- Holds a small motor, shaft down, over the base of a bench shaker and lets the belt be tightened.
- Datum: the motor's axis, and z = 0 on the base's two machined pads. The pads run from x = 31 to 51 on each side, 46 mm long in y, with M4 threads at (±43, ±12).
- Motor: 42 mm square, 280 g, mounting face at z = 44. Centring boss 22 mm across and 2 mm high; four M3 threads at (±12.7, ±12.7).
- A 28 mm pulley hangs below. Its belt leaves toward +y at z = 35 and has spread to 50 mm across at y = 22. The driven pulley, 78 mm across, turns 63.5 mm away, from z = 31.5 to 46.5.
- Belt pull: allow 30 N. The motor needs 2 mm of adjustment each way along y.
- Indoor air, some vibration at up to 4,500 rpm.
- 1,500 a year.

A bridge over the pulley does the job: a top, two legs and two feet from one strip of 2 mm steel, laser cut and bent four times. A milled block would waste most of its metal. Zinc plating protects it.

The legs stand along the belt's direction, 60 mm apart inside and 44 mm wide. The belt passes between them with about 5 mm to spare on each side, and its pull loads them on edge: 30 N x 35 mm over two 2 x 44 mm sections gives less than 1 N/mm².

The top has a 22.5 mm hole for the motor's boss, which ends flush with the 2 mm sheet, and four 3.4 mm holes. The feet have slots of 9.5 x 4.5 mm along y for the adjustment. At 2 mm toward the driven pulley, only 0.5 mm is left between it and the top, so the last of the slot must not be used that way. All bends share one 2 mm inside radius, and the slots begin almost 7 mm beyond the bend, so they keep their shape and the screw heads lie flat.

CAD program (OpenSCAD, mm):

```openscad
// Motor bracket.

$fn = 96;

eps = 0.01;

function corners(x, y) = [[-x, -y], [x, -y], [x, y], [-x, y]];

MOTOR_SCREWS = corners(12.7, 12.7);
BRACKET_T = 2;
BRACKET_H = 44;
BRACKET_IN = 30;
BRACKET_OUT = 50;
BRACKET_W = 44;
BRACKET_SLOTS = corners(43, 12);

t = BRACKET_T;
bend_r = 1.5 * t;  // to the middle of the sheet

function arc(c, r, from, to, steps = 24) =
    [for (i = [0 : steps])
        let (a = from + (to - from) * i / steps)
        c + r * [cos(a), sin(a)]];

module slot(length, width) {
    hull()
        for (y = [-1, 1] * (length - width) / 2)
            translate([0, y]) circle(d = width);
}

module bracket_holes(slots) {
    circle(11.25);
    for (p = MOTOR_SCREWS)
        translate(p) circle(1.7);
    for (p = slots)
        translate(p) slot(9.5, 4.5);
}

// Right half of the bent sheet, a little past the middle
module half() {
    top = [BRACKET_IN + t / 2 - bend_r, BRACKET_H - t / 2 - bend_r];
    foot = [BRACKET_IN + t / 2 + bend_r, t / 2 + bend_r];
    polygon(concat(
        [[BRACKET_OUT, 0], [BRACKET_OUT, t]],
        arc(foot, bend_r - t / 2, 270, 180),
        arc(top, bend_r + t / 2, 0, 90),
        [[-t, BRACKET_H], [-t, BRACKET_H - t]],
        arc(top, bend_r - t / 2, 90, 0),
        arc(foot, bend_r + t / 2, 180, 270)
    ));
}

difference() {
    rotate([90, 0, 0])
        linear_extrude(BRACKET_W, center = true) {
            half();
            mirror([1, 0]) half();
        }
    translate([0, 0, -eps])
        linear_extrude(BRACKET_H + 2 * eps)
            bracket_holes(BRACKET_SLOTS);
}
```
